- Links a toy robot's left shoulder to its elbow, and covers the shoulder from the front over the top to the back. Opaque grey.
- Datum: shoulder axis; x outward from the robot's middle.
- Shoulder: round body end, 37 mm across at x = 35.2, then a 20.4 mm stub to 42.5. From it stands a split 10 mm pin with 0.75 mm barbs at 56.5 and a ridge on each prong to 5.35 mm radius.
- Elbow: parallel axis 25 mm away. The forearm's face lies at x = 64. Its split 6 mm pin reaches inward, with barbs at 57.6 and similar ridges. Round it are two opposite stops, 42 degrees wide, at 4.7 to 6.6 mm radius. The elbow must swing 96 degrees.
- Both joints click and hold: about 0.025 N m at the shoulder, 0.017 at the elbow.
- Pushed on by hand; 150,000 a year.

Two snap joints at different distances from the body set the shape. The link's outer face cranks outward by 10 mm between shoulder and elbow, to end 0.2 mm short of the forearm. It is an ABS moulding, open toward the body, with 1.7 mm walls and a low rib along the crank. The link's sides thin to 1.2 mm at their open edge. The ring round the shoulder's barbs is thicker, 2.8 to 3.2 mm, and so is the floor on which they catch, 3.3 mm; both may sink as they cool. Opening the ring from 14.6 to 16.6 mm inside would bring it to about 2 mm, and a round groove in the floor from the body's side, 13 mm across inside, 17 mm outside and 1.6 mm deep, would leave 1.7 mm there.

The shoulder's bore is 10 mm and ends at x = 56.4, so the barbs catch with 0.1 mm of play. A sleeve runs over the body's stub and takes the tilt that the pin alone would feel. The elbow's bore is 6 mm and works the same way from the other side. Both have 20 flutes, which hold the arm every 18 degrees.

The elbow's range comes from two lugs on the closed face. Half a turn, less 42 degrees for the forearm's stop and 96 for the swing, leaves 42 degrees for each lug.

The cover is a dome of 24.4 mm radius in one piece with the arm. It begins 1 mm outside the body's end and turns with the joint.

The model, in build123d:

```python
"""Left upper arm, with the elbow straight below the shoulder. It is drawn as the right one and mirrored at the end, so that outward is -x in the result; y points forward, z up."""

import math
from build123d import *

WALL = 1.7
RIB = 1.4
DRAFT = 0.7  # degrees, on walls along a pull; the elbow's lugs and the ends of the bores where the barbs catch are straight
PLAY = 0.2  # running clearance between mouldings
FLUTE = 0.25
FLUTES = 20
UPPER_ARM, UPPER_ARM_ANGLE = 25, 32  # shoulder to elbow; forward of plumb
FOREARM_ANGLE = 13
FOREARM_X = 64
ELBOW_RANGE = (-75, 21)  # from straight to a right angle, a little past the last detent each way
BARREL_X = 35.2
STUB_R, STUB_X = 10.2, 42.5
SHOULDER_PIN = (10, 14, 2.4)  # diameter, grip and slot
GUARD = [(24.4, 36.2), (24, 42, 12), (21.8, 46.6), (21, 46.6), (17.3, 51, 12), (12, 52)]  # radius, x
GUARD_SPAN = [(40, 3), (40, 40), (-40, 40), (-40, -14), (-11, -7), (0, 0), (12, 1.5)]
GUARD_CORNER = 5  # of its rim, behind
ARM_HUB_R, ARM_HUB_X, ARM_BOSS_R, ARM_BOSS_X, ARM_BOSS_BORE = 12.2, 54.8, 10.1, 63.2, 14.6
ARM_W, ARM_INNER_X = 14, (38.5, 50.5)  # the link; its open side at shoulder and elbow
ARM_RIB = (6, 0.8)  # along its cranked face: width, height
ELBOW_R = 8.4
ELBOW_PIN = (6, 11, 2.2)
ELBOW_FLOOR_X = 68.6
ELBOW_STOP, ELBOW_STOP_H, ELBOW_STOP_ANGLE = (4.6, 6.4), 2.2, 42  # two lugs on the link meet two in the forearm's boss: radii, height, angle
SIDE = Plane.YZ
CUT, KEEP = Mode.SUBTRACT, Mode.INTERSECT


def outline(corners, grow=0.0):
    """A closed wire through corners (u, v) or (u, v, radius), grown outward."""
    points = [Vector(c[0], c[1]) for c in corners]
    turn = math.copysign(1, sum(p.cross(q).Z for p, q in zip(points, points[1:] + points[:1])))
    ways = [(q - p).normalized() for p, q in zip(points, points[1:] + points[:1])]
    tips, cuts, bends = [], [], []
    for k, corner in enumerate(corners):
        a, b = ways[k - 1], ways[k]
        bend = math.atan2(a.cross(b).Z, a.dot(b))
        tips.append(points[k] + Vector(a.Y + b.Y, -a.X - b.X) * (turn * grow / (1 + a.dot(b))))
        radius = max(corner[2] + grow * math.copysign(1, bend * turn), 0.2) if len(corner) > 2 else 0
        cuts.append(radius * math.tan(abs(bend) / 2))
        bends.append(abs(bend))
    count = len(corners)
    room = [min(1, 0.96 * (tips[(k + 1) % count] - tips[k]).length / (cuts[k] + cuts[(k + 1) % count] + 1e-9)) for k in range(count)]
    cuts = [cut * min(room[k - 1], room[k]) for k, cut in enumerate(cuts)]
    edges = []
    for k in range(count):
        start, end = tips[k] - ways[k - 1] * cuts[k], tips[k] + ways[k] * cuts[k]
        if cuts[k]:
            edges.append(Edge.make_three_point_arc(start, tips[k] + (ways[k] - ways[k - 1]).normalized() * (cuts[k] * math.tan(bends[k] / 4)), end))
        edges.append(Edge.make_line(end, tips[(k + 1) % count] - ways[k] * cuts[(k + 1) % count]))
    return Wire(edges)


def oblong(u0, u1, v0, v1, *radius):
    return [(u0, v0, *radius), (u1, v0, *radius), (u1, v1, *radius), (u0, v1, *radius)]


def polar(radius, angle, about=(0, 0)):
    return about[0] + radius * math.cos(math.radians(angle)), about[1] + radius * math.sin(math.radians(angle))


def stack(corners, levels, plane=Plane.XY):
    """A solid through one outline at levels (height, grow)."""
    return Solid.make_loft([plane.offset(h) * outline(corners, grow) for h, grow in levels], ruled=True)


def prism(corners, start, end, plane=Plane.XY, grow=0.0):
    return Solid.extrude(plane.offset(start) * Face(outline(corners, grow)), plane.z_dir * (end - start))


def pad(corners, start, end, plane=Plane.XY, grow=0.0, draft=DRAFT, edge=0.0):
    """An outline drawn from start to end, narrowing by the draft (widening, if that is negative), with a round edge at the end."""
    solid = stack(corners, [(start, grow), (end, grow - abs(end - start) * math.tan(math.radians(draft)))], plane)
    if edge:
        solid = solid.fillet(edge, solid.faces().sort_by(Axis(plane.origin, plane.z_dir * (end - start)))[-1].edges())
    return solid


def turned(profile, plane=Plane.XY, at=(0, 0), start=0, angle=360):
    """A profile of (radius, height) turned about the plane's normal."""
    return plane.location * Pos(*at) * Rot(0, 0, start) * Solid.revolve(Plane.XZ * Face(outline(profile)), angle, Axis.Z)


def rod(diameter, start, end, plane=Plane.XY, at=(0, 0), draft=DRAFT):
    """A round pin or hole of that diameter at start, narrowing toward end (widening, if the draft is negative)."""
    tip = diameter / 2 - abs(end - start) * math.tan(math.radians(draft))
    return turned([(0, start), (diameter / 2, start), (tip, end), (0, end)], plane, at, start=100)


def flutes(diameter, start, end, plane, at=(0, 0), phase=0, deep=FLUTE, count=FLUTES):
    """The grooves round a bore in which the ridges seat. They widen from start to end; one lies at that phase."""
    root = diameter / 2 + deep
    between = root / sum(polar(1, 180 / count)) - 0.02  # where flanks at 45 degrees meet
    return pad([polar(between if k % 2 else root, phase + 180 * k / count, at) for k in range(2 * count)], start, end, plane, draft=-DRAFT)


ELBOW_AT = (0, -UPPER_ARM)
ARM_FACE_X = FOREARM_X - PLAY


def link_face(inset=0.0):
    """All that lies inboard of the link's cranked outer face, seen from the front."""
    return prism([(-20, 30), (ARM_HUB_X - 1, 30), (ARM_HUB_X - 1, -9), (ARM_FACE_X, ELBOW_R - UPPER_ARM + 0.5), (ARM_FACE_X, -50), (-20, -50)], -40, 40, Plane.XZ, -inset)


def link(inset=0.0):
    """The link between shoulder and elbow, before its inner faces are cut."""
    draft = -DRAFT if not inset else DRAFT
    with BuildPart() as body:
        add(pad(oblong(-ARM_W / 2, ARM_W / 2, -UPPER_ARM, -6), 30, 70, SIDE, -inset + (0.4 if inset else -0.3), draft))
        add(rod(2 * (ELBOW_R - inset + (0.4 if inset else -0.4)), 30, 70, SIDE, ELBOW_AT, draft))
        add(link_face(inset), mode=KEEP)
    return body.part


def guard_span(grow=0.0):
    """The guard reaches from level in front to below the shoulder behind."""
    return pad([polar(math.hypot(u, v), math.degrees(math.atan2(v, u)) - UPPER_ARM_ANGLE) for u, v in GUARD_SPAN], 30, 60, SIDE, grow)


def guard_dome(inset=0.0):
    if not inset:
        return turned([(0, GUARD[0][1]), *GUARD, (0, GUARD[-1][1])], SIDE, start=-70)
    (r0, x0), (r1, x1, _), _, (r3, x3), (r4, x4, _), (r5, x5) = GUARD
    return turned([(0, 30), (r0 - inset + 0.3, 30), (r1 - inset - 0.1, x1 + 0.5, 9), (r4 - 0.6 * inset, x4 - 0.8 * inset, 10), (r5 - 2, x5 - inset), (0, x5 - inset)], SIDE, start=-70)


def guard_corner(grow=0.0):
    """What is taken from the guard's rim to round its rear corner."""
    far, near = (Vector(0, *polar(math.hypot(u, v), math.degrees(math.atan2(v, u)) - UPPER_ARM_ANGLE)) for u, v in GUARD_SPAN[3:5])
    rim, r, end = GUARD[0][1], GUARD_CORNER, Plane(near, x_dir=(1, 0, 0), z_dir=far - near)
    return prism(oblong(rim - 2, rim + r - 0.5, -r + 0.5, 2), 6, 20, end) - rod(2 * (r - grow), 5, 21, end, (rim + r - 0.15, -r - 0.05), 0)


def elbow_lugs():
    """On the link's closed face; between them the forearm's stops have the elbow's range."""
    start = FOREARM_ANGLE - UPPER_ARM_ANGLE + ELBOW_RANGE[1] + ELBOW_STOP_ANGLE / 2
    section = oblong(*ELBOW_STOP, ARM_FACE_X - 0.5, ARM_FACE_X + ELBOW_STOP_H)
    return [turned(section, SIDE, ELBOW_AT, start + turn, 180 - ELBOW_RANGE[1] + ELBOW_RANGE[0] - ELBOW_STOP_ANGLE) for turn in (0, 180)]


def make_right_upper_arm():
    bore, end = SHOULDER_PIN[0] / 2, STUB_X + SHOULDER_PIN[1] - 0.1
    eye, deep = ELBOW_PIN[0] / 2, ELBOW_FLOOR_X - ELBOW_PIN[1] + 0.1
    with BuildPart() as arm:
        add(link())
        add(pad(oblong(-ARM_RIB[0] / 2, ARM_RIB[0] / 2, ELBOW_R - UPPER_ARM, -9), ARM_HUB_X - 3, ARM_FACE_X - 0.3, SIDE, draft=3) & link_face(-ARM_RIB[1]))
        add(link(WALL), mode=CUT)
        add(prism([(0, 30), (ARM_INNER_X[0], 30), (ARM_INNER_X[0], -9), (ARM_INNER_X[1], ELBOW_R - UPPER_ARM - 2), (ARM_INNER_X[1], -50), (0, -50)], -40, 40, Plane.XZ), mode=CUT)
        add(((guard_dome() - guard_dome(WALL)) & guard_span()) - guard_corner())
        add(turned([(0, BARREL_X + 0.3), (ARM_HUB_R - 0.3, BARREL_X + 0.3), (ARM_HUB_R, ARM_HUB_X - 1.5), (ARM_HUB_R - 0.1, ARM_HUB_X, 0.8), (ARM_BOSS_R + 0.2, ARM_HUB_X), (ARM_BOSS_R, ARM_BOSS_X, 0.8), (ARM_BOSS_BORE / 2, ARM_BOSS_X, 0.6), (ARM_BOSS_BORE / 2 - 0.2, end), (0, end)], SIDE, start=100))
        add(turned([(0, 30), (STUB_R + 0.35, 30), (STUB_R + 0.05, ARM_HUB_X - WALL), (bore + RIB + 0.1, ARM_HUB_X - WALL), (bore + RIB, STUB_X + 4), (bore + 0.6, STUB_X + 4), (bore + 0.1, STUB_X + 4.6), (bore, end - 2.5), (bore, 70), (0, 70)], SIDE, start=100), mode=CUT)
        add(rod(2 * (eye + 1.3), ARM_FACE_X - 1, deep, SIDE, ELBOW_AT))
        add(turned([(0, deep - 1), (eye, deep - 1), (eye, deep + 2.5), (eye + 0.1, ARM_FACE_X - 0.5), (eye + 0.8, ARM_FACE_X + 0.3), (0, ARM_FACE_X + 0.3)], SIDE, ELBOW_AT), mode=CUT)
        add(elbow_lugs())
        add([flutes(2 * bore, end + 0.5, STUB_X + 3, SIDE, phase=-UPPER_ARM_ANGLE), flutes(2 * eye, deep - 0.5, ARM_FACE_X + 0.1, SIDE, ELBOW_AT, 90 + FOREARM_ANGLE - UPPER_ARM_ANGLE)], mode=CUT)
    return arm.part


part = make_right_upper_arm()

with BuildPart() as twin:
    add(part)
    mirror(about=Plane.YZ, mode=Mode.REPLACE)

result = twin.part
```
